A floor robot's side brush hangs from the output shaft of a small gear box. This part is that shaft with its gear.

Datum: upper end of the lower bearing. Distances toward the floor are positive, mm.
- Lower bearing: bronze bush, 8 bore, from 0 to 8.
- Upper bearing: plastic hole, 4.1 across, from −17 to −14.
- Driving pinion: 12 teeth, module 0.8, shifted +0.3, 15.2 off the axis, from −8.3 to −2.8. This stage must turn 12:26.
- Wheel on the pinion's axis, just above it: 24.8 across, from −11.7 to −8.3. The shaft must clear it.
- Belly hole to pass: 10 across, near 15.
- Brush stem: 3.9 square, enters from below, from 18 up to 9.6. Two sprung barbs on opposite faces, 2 wide, stand 5 across at 12. They must catch, and let go under a pull of about 18 N.
- Torque 0.04 N m running, 0.19 at a jam; 211 rpm.
- Wet floors and hair.
- Yearly need: 300,000.

Gear, both journals and the brush's socket turn as one, so I mould them as one. Acetal runs well in bronze and hardly swells on wet floors, which matters with 0.12 mm of play in the bush. At a jam the 26 teeth carry 0.19/0.0104 = 18 N over a face 4.9 wide.

The lower journal is 7.88 across at the top of the bush and tapers downward for draft. A collar just above the bush takes the owner's pull on the brush. The upper journal is 3.9 across, with a shoulder 0.2 below its bearing.

The socket is 4.2 square and 9 deep. Four windows, 2.4 wide and 3 high, cut through its flats, and the barbs catch on the lower edges of two. Four slides in the mould form them. Two opposite windows would save two slides, but the square also takes the stem a quarter turn off, where the barbs would meet plain flats and hold by friction alone: the brush would catch in only two of its four positions. The four posts left between the windows, 3.2 mm² each and 3.2 off the axis, share a jam's 0.19/0.0032 = 59 N, a shear of under 5 N/mm².

Holes cored from both ends keep the shaft from sinking, with 1.8 mm left between them at the gear.

The model, in CadQuery:

```python
"""Brush gear. Its axis is z, +z points to the floor, and the brief's datum lies at z = 78."""

import math
import cadquery as cq

SEAT_DRAFT = 0.7
BUSH_PLAY = 0.12  # of an acetal journal at the tight end of its bronze bush
SHIFT = 0.3  # profile shift of each small pinion; its wheel has as much less
BACKLASH = 0.09  # modules, taken off each gear
AXLE_D = 8
BOX_LID = 61
BOX_RIM = 62.6
BOX_GEAR_Z = 63, 66.3, 70.1
BRUSH_SQUARE = 4.2
BRUSH_SHAFT_END = 96
BRUSH_STAGES = (0.5, 12, 44), (0.6, 12, 40), (0.8, 12, 26)  # 26.5 : 1
BRUSH_BUSH_Z, BRUSH_CATCH_Z = 78, 91


def polar(r, angle):
    return r * math.cos(math.radians(angle)), r * math.sin(math.radians(angle))


def gear(module, teeth, shift=0):
    """The outline of an involute spur gear of 20 degrees, with a tooth on +x."""
    alpha, pitch = math.radians(20), module * teeth / 2
    base, root, tip = pitch * math.cos(alpha), pitch + module * (shift - 1.25), pitch + module * (shift + (0.8 if shift > 0 else 1))
    involute = lambda a: math.tan(a) - a
    half = lambda r: math.degrees((math.pi / 2 + 2 * shift * math.tan(alpha) - BACKLASH) / teeth + involute(alpha) - involute(math.acos(min(base / r, 1))))
    low = base if base > root + 0.1 else root
    middle = (low + tip) / 2
    outline = cq.Workplane("XY").moveTo(*polar(low, -half(low)))
    for k in range(teeth):
        a, following = 360 * k / teeth, 360 * (k + 1) / teeth
        outline = (
            outline.threePointArc(polar(middle, a - half(middle)), polar(tip, a - half(tip)))
            .lineTo(*polar(tip, a + half(tip)))
            .threePointArc(polar(middle, a + half(middle)), polar(low, a + half(low)))
        )
        if low > root:
            outline = outline.lineTo(*polar(root, a + half(low))).lineTo(*polar(root, following - half(low)))
        outline = outline.lineTo(*polar(low, following - half(low)))
    return outline.close()


def turned(*profile):
    """The profile (radius, z) turned about z."""
    return cq.Workplane("XZ").polyline(profile).close().revolve(360, (0, 0, 0), (0, 1, 0))


def taper(depth, draft):
    return abs(depth) * math.tan(math.radians(draft))


module, _, teeth = BRUSH_STAGES[2]
r, top = AXLE_D / 2, BOX_GEAR_Z[2]

wheel = (
    gear(module, teeth, -SHIFT)
    .extrude(4.9)
    .faces(">Z")
    .workplane(origin=(0, 0, 0))
    .hole(module * (teeth - 7.5), 4.9 - 2.2)
    .translate((0, 0, top))
)

shaft = turned(
    (0, BOX_LID),
    (1.7, BOX_LID),
    (1.93, BOX_LID + 0.3),
    (1.97, BOX_RIM + 1.6),
    (2.3, BOX_RIM + 1.6),
    (2.4, top),
    (r + 0.7, top + 2.2),
    (r + 0.6, BRUSH_BUSH_Z - 0.2),
    (r - BUSH_PLAY / 2, BRUSH_BUSH_Z - 0.2),
    (r - BUSH_PLAY / 2 - 0.17, BRUSH_SHAFT_END - 0.3),
    (r - 0.5, BRUSH_SHAFT_END),
    (0, BRUSH_SHAFT_END),
)

socket = (
    cq.Workplane("XY", origin=(0, 0, BRUSH_SHAFT_END))
    .placeSketch(cq.Sketch().rect(BRUSH_SQUARE, BRUSH_SQUARE).vertices().fillet(0.5))
    .extrude(-9, taper=SEAT_DRAFT)
)

# Cored holes; the wide deep one has draft, and its size at the far end
bore_mouth, bore_end = BRUSH_SHAFT_END - 9, top + 1.5
bore = turned(
    (0, bore_end),
    (3.4 / 2, bore_end),
    (3.4 / 2 + taper(bore_mouth - bore_end, SEAT_DRAFT), bore_mouth),
    (0, bore_mouth),
)
lid_hole = cq.Workplane("XY", origin=(0, 0, BOX_LID)).circle(1.6 / 2).extrude(top - 0.3 - BOX_LID)

# One window in each flat, so that the brush catches in all four positions
window = cq.Workplane("XY", origin=(0, 0, BRUSH_CATCH_Z - 3)).rect(3 * AXLE_D, 2.4).extrude(3)

result = (
    wheel.union(shaft)
    .cut(socket)
    .cut(bore)
    .cut(lid_hole)
    .cut(window)
    .cut(window.rotate((0, 0, 0), (0, 0, 1), 90))
)
```
